- Main structure of a 220 mm racing quadcopter; 100 a year, flown over wet grass.
- Datum: centre, x to the tail, z up from the ground.
- Four 28 mm motors at x ±86.5, y ±69, faces at z 11.5. Each has two M3 screws 16 to 19 mm apart, a shaft end 7 mm across and 4 mm long below its face, and 14 N of upward thrust.
- 127 mm propellers turn 22 mm above those faces; keep 3 mm clear.
- Board stack: four M3 screws on a centred 30.5 mm square, at z 28.
- Canopy: rests at z 29 at both ends. M3 x 10 screws enter it from below at x ±35, y ±12. Its two pegs, 4 mm across and 2 mm long, are at x -33, y ±5. Lengths between features vary by up to 0.6 mm.
- Battery below, 76 x 36 mm, on a 20 mm strap; nothing may dent it. A rubber grip pad, 56 x 20 x 1.5 mm with corners of radius 4 mm, is glued under the body's middle and bears on the battery.

Thrust bends the body at its middle and the propellers limit its height. One PA12 piece, sintered flat, lets the arms bend along the layers and needs no mould for its undercuts.

The deck is 6.5 mm thick. At its 45.6 mm waist two motors cause 2 x 14 N x 86.5 mm / 305 mm³ = about 8 MPa. The arms are upright blades, 7.2 mm wide, with 4.3 mm between crest and propeller.

Slots in the pads accept any screw spacing from 16 to 19 mm, and a blind recess clears the shaft end. The belly stiffens the deck and contains a 22 x 2.5 mm strap slot. Counterbores sink the screw heads into the deck, away from the battery.

One peg socket is round and the other slotted across. The tail screw holes are 3.6 x 4.0 mm slots, so the canopy fits despite its varying length.

The model, in CadQuery:

```python
"""Body."""

import cadquery as cq

DECK_TOP, DECK_T, DECK_EDGE_R = 28, 6.5, 3
DECK_BOTTOM = DECK_TOP - DECK_T
DECK_WAIST, DECK_END = 22.8, 40.2  # half width and half length, at the middles of the hollow edges
SIDE_CORNER, END_CORNER = (30, 27), (41.3, 22)  # where those edges end
FLARE_END = (46, 33)  # the end edge sweeps on into the arm, which eases the notch at the root
LEDGE_H, LEDGE_CHAMFER, LEDGE_END = 1, 0.6, 37.6
LEDGE_IN, LEDGE_OUT = (24, 19.5), (39.5, 30.5)  # its corners, inside an arm
CANOPY_Z = DECK_TOP + LEDGE_H
STACK_SQUARE = 30.5  # standard 30.5 x 30.5 M3 board stack
M3_HOLE = 3.4
M3_HEAD_D, M3_HEAD_DEPTH = 6.4, 2  # button heads sunk this far into the deck, clear of the battery
FIX_X, FIX_Y = 35, 12  # canopy screws
FIX_HOLE, FIX_SLOT = 3.6, 0.4  # their holes, ISO 273 coarse; the tail pair is slotted this much longer, since body and canopy don't shrink alike
PEG_X, PEG_Y, PEG_D, PEG_H, PEG_PLAY = -33, 5, 4, 2, 0.4  # two pegs under the nose locate the canopy
PEG_SLOT = 0.4  # one socket is round; the other, slotted this much in line with it, only keeps the canopy from turning
LEAD_IN = 0.3
BELLY, BELLY_FLAT, BELLY_R, BELLY_H = (75, 40), (63, 24), 5, 5  # stiffens the deck from below: length and width at the deck and at its face
BELLY_Z = DECK_BOTTOM - BELLY_H
BEAM_X, BEAM_W, BEAM_H, BEAM_L, BEAM_R = 31.5, 6, 4, 52, 2.5  # two cross beams tie the arms' keels to the belly
STRAP_W, STRAP_H, STRAP_R, BRIDGE_W = 22, 2.5, 1.5, 26  # a standard 20 mm battery strap passes between the deck and a round-edged bridge
GRIP_L = 56
GRIP_W = 20
GRIP_R = 4
GRIP_SINK, GRIP_PLAY = 0.5, 0.3  # recess for the battery's grip pad: depth, and play all round
MOTOR_X, MOTOR_Y = 86.5, 69
PAD_TOP, PAD_T, PAD_EDGE_R, PAD_ANGLE = 11.5, 4.8, 0.8, 45
PAD_RIM = [(-20, 3.5), (-15, 5.1), (-10.5, 8.3), (-6, 13.9), (0, 17.4), (6, 14.2), (9, 7.7), (10, 0)]  # half outline about the motor: outward, across
MOTOR_HOLES = (16, 19)  # standard M3 base holes of 22xx motors; the slots are drawn out to take both
MOTOR_ROOM_D = 28.8  # round a 28 mm motor; the arm's tip is cut further back for it
SHAFT_RECESS_D, SHAFT_RECESS_H = 8, 4.5
WASHER_SEAT_D, WASHER_SEAT_H = 9.4, 1  # flat seats for ISO 7093 M3 washers of 9 mm, on a bar that closes the recess; M3 x 10 screws at 0.4 N m
ARM_TIP, ARM_ANGLE, ARM_W, ARM_EDGE_R = (77, 59.7), 37, 7.2, 3.2
ARM_OUTLINE = [
    # along the blade from its tip, height, corner radius
    (-80, 22, 3.4), (-68, 30.3, 10), (-35, 29.1, 190), (-6, 19.2, 4), (2, 10.5, 2), (23, 10.5, 3.4),  # crest, running on inside the pad
    (17, 3.2, 4), (3, 0, 30), (-4.3, 0, 3.5), (-10, 7.4, 3), (-61.5, 14.2, 8), (-64, 21.8, 3.5),  # foot and keel, rounded into the deck
]
COVE = [(-66.5, 2.5, 29.1), (-63, 6, 29.8), (-58, 6.5, 29.7), (-53, 2.5, 29.1)]  # along the blade, width, height at the crest; only the inner side is blended
COVE_SIDE, COVE_FOOT, COVE_SAG = 1, 0.9, 0.05


def both_sides(half):
    """The points of a half outline, followed by their mirror images across the first axis."""
    return [*half, *((a, -b) for a, b in half[::-1] if b)]


def make_arm():
    """One arm of the body, with its foot and motor pad."""
    # Blade, round all along
    corners = [cq.Vector(along, -ARM_W / 2, height) for along, height, _ in ARM_OUTLINE]
    outline = cq.Face.makeFromWires(cq.Wire.makePolygon(corners, close=True))
    for corner, (_, _, radius) in zip(corners, ARM_OUTLINE):
        vertex = min(outline.Vertices(), key=lambda v: (v.Center() - corner).Length)
        outline = outline.fillet2D(radius, [vertex])
    blade = (
        cq.Workplane(obj=cq.Solid.extrudeLinear(outline, cq.Vector(0, ARM_W, 0)))
        .faces("|Y").edges().fillet(ARM_EDGE_R)
    )
    # Cove, which blends the crest into the ledge
    sections = [
        cq.Workplane("YZ", origin=(along, 0, 0))
        .moveTo(-COVE_SIDE, crest)
        .sagittaArc((-edge, DECK_TOP + COVE_FOOT), COVE_SAG)
        .lineTo(-edge, DECK_TOP - LEDGE_H)
        .lineTo(0, DECK_TOP - LEDGE_H)
        .close()
        .val()
        for along, edge, crest in COVE
    ]
    blade = blade.union(cq.Workplane(obj=cq.Solid.makeLoft(sections)))
    blade = blade.rotate((0, 0, 0), (0, 0, 1), ARM_ANGLE).translate((*ARM_TIP, 0))

    # Its tip cut back to clear the motor
    pad = cq.Plane.XY((MOTOR_X, MOTOR_Y, PAD_TOP)).rotated((0, 0, PAD_ANGLE))
    arm = blade.cut(cq.Workplane(pad).circle(MOTOR_ROOM_D / 2).extrude(ARM_W))
    # Motor pad
    plate = (
        cq.Workplane(pad)
        .spline(both_sides(PAD_RIM))
        .close()
        .extrude(-PAD_T)
        .edges("%BSPLINE").fillet(PAD_EDGE_R)
    )
    bar_w = WASHER_SEAT_D + 2 * LEAD_IN
    bar = (
        cq.Workplane(pad).workplane(offset=-PAD_T)
        .slot2D(MOTOR_HOLES[1] + bar_w, bar_w, 90)
        .extrude(-WASHER_SEAT_H)
    )
    arm = arm.union(plate).union(bar)
    # Recess for the shaft's end, slots for the motor's screws, room for their washers beside the foot
    arm = arm.cut(cq.Workplane(pad).circle(SHAFT_RECESS_D / 2).extrude(-SHAFT_RECESS_H))
    screw_y = sum(MOTOR_HOLES) / 4
    for offset, width in ((0, M3_HOLE), (-PAD_T - WASHER_SEAT_H, WASHER_SEAT_D)):
        arm = arm.cut(
            cq.Workplane(pad).workplane(offset=offset)
            .pushPoints([(0, screw_y), (0, -screw_y)])
            .slot2D((MOTOR_HOLES[1] - MOTOR_HOLES[0]) / 2 + width, width, 90)
            .extrude(-PAD_TOP)
        )
    return arm


arm = make_arm()

# Deck, with hollow, fully rounded edges
(side_x, side_y), (end_x, end_y), (flare_x, flare_y) = SIDE_CORNER, END_CORNER, FLARE_END
flare = (
    cq.Workplane("XY")
    .moveTo(end_x, -end_y)
    .threePointArc((DECK_END, 0), END_CORNER)
    .tangentArcPoint(FLARE_END, relative=False)
    .val()
)
mid_x, mid_y, _ = flare.positionAt(0.5).toTuple()
body = (
    cq.Workplane("XY", origin=(0, 0, DECK_BOTTOM))
    .moveTo(end_x, -end_y)
    .threePointArc((DECK_END, 0), (end_x, end_y))
    .threePointArc((mid_x, mid_y), (flare_x, flare_y))
    .lineTo(side_x, side_y)
    .threePointArc((0, DECK_WAIST), (-side_x, side_y))
    .lineTo(-flare_x, flare_y)
    .threePointArc((-mid_x, mid_y), (-end_x, end_y))
    .threePointArc((-DECK_END, 0), (-end_x, -end_y))
    .threePointArc((-mid_x, -mid_y), (-flare_x, -flare_y))
    .lineTo(-side_x, -side_y)
    .threePointArc((0, -DECK_WAIST), (side_x, -side_y))
    .lineTo(flare_x, -flare_y)
    .threePointArc((mid_x, -mid_y), (end_x, -end_y))
    .close()
    .extrude(DECK_T)
    .edges("%CIRCLE").fillet(DECK_EDGE_R)
)

# Two ledges that carry the canopy
ledge = (
    cq.Workplane("XY", origin=(0, 0, CANOPY_Z - 2 * LEDGE_H))
    .polyline(both_sides([LEDGE_OUT, LEDGE_IN]))
    .threePointArc((LEDGE_END, 0), LEDGE_OUT)
    .close()
    .extrude(2 * LEDGE_H)
    .faces(">Z").edges().chamfer(LEDGE_CHAMFER)
)
body = body.union(ledge).union(ledge.mirror("YZ"))

# Four arms
for side in (arm, arm.mirror("XZ")):
    body = body.union(side).union(side.rotate((0, 0, 0), (0, 0, 1), 180))

# Belly, with the strap's gap and its bridge, and the cross beams
belly = (
    cq.Workplane("XY", origin=(0, 0, DECK_BOTTOM))
    .placeSketch(
        cq.Sketch().rect(*BELLY).vertices().fillet(BELLY_R),
        cq.Sketch().rect(*BELLY_FLAT).vertices().fillet(BELLY_R).moved(cq.Location(cq.Vector(0, 0, -BELLY_H))),
    )
    .loft()
)
gap = (
    cq.Workplane("XY", origin=(0, 0, DECK_BOTTOM - BELLY_H))
    .box(STRAP_W, 2 * DECK_WAIST, 2 * BELLY_H)
    .edges("|Y").fillet(STRAP_R)
)
bridge_h = BELLY_H - STRAP_H
bridge = (
    cq.Workplane("YZ", origin=(-STRAP_W / 2, 0, BELLY_Z + bridge_h / 2))
    .slot2D(BRIDGE_W, bridge_h)
    .extrude(STRAP_W)
)
body = body.union(belly.cut(gap).union(bridge))
beam = (
    cq.Workplane("XY", origin=(0, 0, DECK_BOTTOM - BEAM_H))
    .box(BEAM_W, BEAM_L, BEAM_H + DECK_T / 2, centered=(True, True, False))
    .edges("|Y").fillet(BEAM_R)
)
body = body.union(beam.translate((BEAM_X, 0, 0))).union(beam.translate((-BEAM_X, 0, 0)))

# Screws of the board stack and of the canopy, from below
underside = cq.Plane((0, 0, BELLY_Z), (1, 0, 0), (0, 0, -1))
body = (
    body.copyWorkplane(cq.Workplane(underside))
    .rarray(STACK_SQUARE, STACK_SQUARE, 2, 2)
    .cboreHole(M3_HOLE, M3_HEAD_D, BELLY_H + M3_HEAD_DEPTH)
    .pushPoints([(-FIX_X, FIX_Y), (-FIX_X, -FIX_Y)])
    .cboreHole(FIX_HOLE, M3_HEAD_D, BELLY_H + M3_HEAD_DEPTH)
)
# The tail pair drawn out lengthwise, for shank and head
for width, depth in ((FIX_HOLE, CANOPY_Z - BELLY_Z), (M3_HEAD_D, BELLY_H + M3_HEAD_DEPTH)):
    body = body.cut(
        cq.Workplane(underside)
        .pushPoints([(FIX_X, FIX_Y), (FIX_X, -FIX_Y)])
        .slot2D(FIX_SLOT + width, width)
        .extrude(-depth)
    )

# Sockets for the canopy's pegs, one round and one slotted
socket_d = PEG_D + PEG_PLAY
sockets = (
    cq.Workplane("XY", origin=(0, 0, CANOPY_Z))
    .pushPoints([(PEG_X, -PEG_Y)])
    .circle(socket_d / 2)
    .pushPoints([(PEG_X, PEG_Y)])
    .slot2D(PEG_SLOT + socket_d, socket_d, 90)
    .extrude(-PEG_H - PEG_PLAY)
)
socket_rims = cq.selectors.BoxSelector(
    (PEG_X - PEG_D, -PEG_Y - PEG_D, CANOPY_Z - LEAD_IN),
    (PEG_X + PEG_D, PEG_Y + PEG_D, CANOPY_Z + LEAD_IN),
    boundingbox=True,
)
body = body.cut(sockets).edges(socket_rims).chamfer(LEAD_IN)

# Recess for the grip pad
grip = (
    cq.Workplane("XY", origin=(0, 0, BELLY_Z))
    .box(GRIP_L + 2 * GRIP_PLAY, GRIP_W + 2 * GRIP_PLAY, GRIP_SINK, centered=(True, True, False))
    .edges("|Z").fillet(GRIP_R + GRIP_PLAY)
)
body = body.cut(grip)

result = body
```
